In the camera head of a pipe crawler, a train of spur gears in a straight line takes the tilt drive from its motor to the camera. This is the idler in that train. Its neighbours have module 0.8 and are 5 mm wide, from 1 to 6 above the cavity's floor. The camera's gear has 38 teeth, and one idler pitch is 30.4 mm.

It turns on a fixed steel pin of 5.96 mm, whose 9 mm head lies from 4.9 to 6 above the floor. The cover is 7 above the floor, and the cavity's side walls are 17.5 from the gear's axis. The camera needs up to 1.2 N m at under 4 rpm, in dry air with a little grease. Two go into each head, 400 a year.

A pitch of 30.4 between equal gears at module 0.8 means 38 teeth, 32 mm over the tips, which clears the side walls by 1.5. I turn and hob it from C360 brass, which runs on a steel pin without a bush at this speed.

The tooth force is 1.2 / 0.0152 = 79 N, about 51 MPa at the root of a 5 mm face. Both neighbours push the idler the same way, so the pin carries 158 N. Over a 5.96 x 4.7 bearing that is 5.6 MPa.

A boss 10 across and 0.9 high holds the teeth off the floor, with 0.1 of play there and 0.1 under the pin's head, 0.2 in all. On the other face a recess 10 across and 1.2 deep takes the pin's head, so nothing stands out toward the cover.

The part in FreeCAD (millimetres):

```python
"""Tilt idler. It turns about z; the cavity's floor lies at z = 47, and the cover toward +z."""

import FreeCAD as App
import Part
from FreeCAD import Vector
from math import acos, cos, degrees, pi, radians, sin, tan

CHEEK_FLOOR, TILT_GEAR_X = 47, (48, 53)
TILT_MODULE, TILT_TEETH = 0.8, (38, 18)


def polar(r, angle, z=0):
    return Vector(r * cos(radians(angle)), r * sin(radians(angle)), z)


def flank(module, teeth, backlash, r):
    """Half the angle that an involute tooth takes at radius r."""
    pitch_r = module * teeth / 2
    base_r = pitch_r * cos(radians(20))
    involute = lambda a: tan(a) - a
    return degrees(pi / 2 / teeth - backlash / 2 / pitch_r + involute(radians(20)) - involute(acos(min(1, base_r / r))))


def cog(module, teeth, backlash, z0, z1):
    """An involute gear from z0 to z1, with a tooth on +x."""
    pitch_r = module * teeth / 2
    root, tip = pitch_r - 1.25 * module, pitch_r + module
    foot = max(root, pitch_r * cos(radians(20)))
    edges = []
    for k in range(teeth):
        at = lambda r, side, n=k: polar(r, n * 360 / teeth + side * flank(module, teeth, backlash, r), z0)
        if foot > root:
            edges.append(Part.LineSegment(at(root, -1), at(foot, -1)))
        edges.append(Part.Arc(at(foot, -1), at(pitch_r, -1), at(tip, -1)))
        edges.append(Part.Arc(at(tip, -1), polar(tip, k * 360 / teeth, z0), at(tip, 1)))
        edges.append(Part.Arc(at(tip, 1), at(pitch_r, 1), at(foot, 1)))
        if foot > root:
            edges.append(Part.LineSegment(at(foot, 1), at(root, 1)))
        edges.append(Part.LineSegment(at(root, 1), at(root, -1, k + 1)))
    outline = Part.Wire([e.toShape() for e in edges])
    return Part.Face(outline).extrude(Vector(0, 0, z1 - z0))


def cylinder(r, z0, z1):
    return Part.makeCylinder(r, z1 - z0, Vector(0, 0, z0))


HEAD_BACKLASH = 0.08

gear = cog(TILT_MODULE, TILT_TEETH[0], HEAD_BACKLASH, *TILT_GEAR_X)
hub = cylinder(5, CHEEK_FLOOR + 0.1, TILT_GEAR_X[0] + 1)
bore = cylinder(3, CHEEK_FLOOR - 1, TILT_GEAR_X[1] + 1)
recess = cylinder(5, TILT_GEAR_X[1] - 1.2, TILT_GEAR_X[1] + 1)

result = gear.fuse(hub).cut(bore).cut(recess).removeSplitter()
Part.show(result)
```
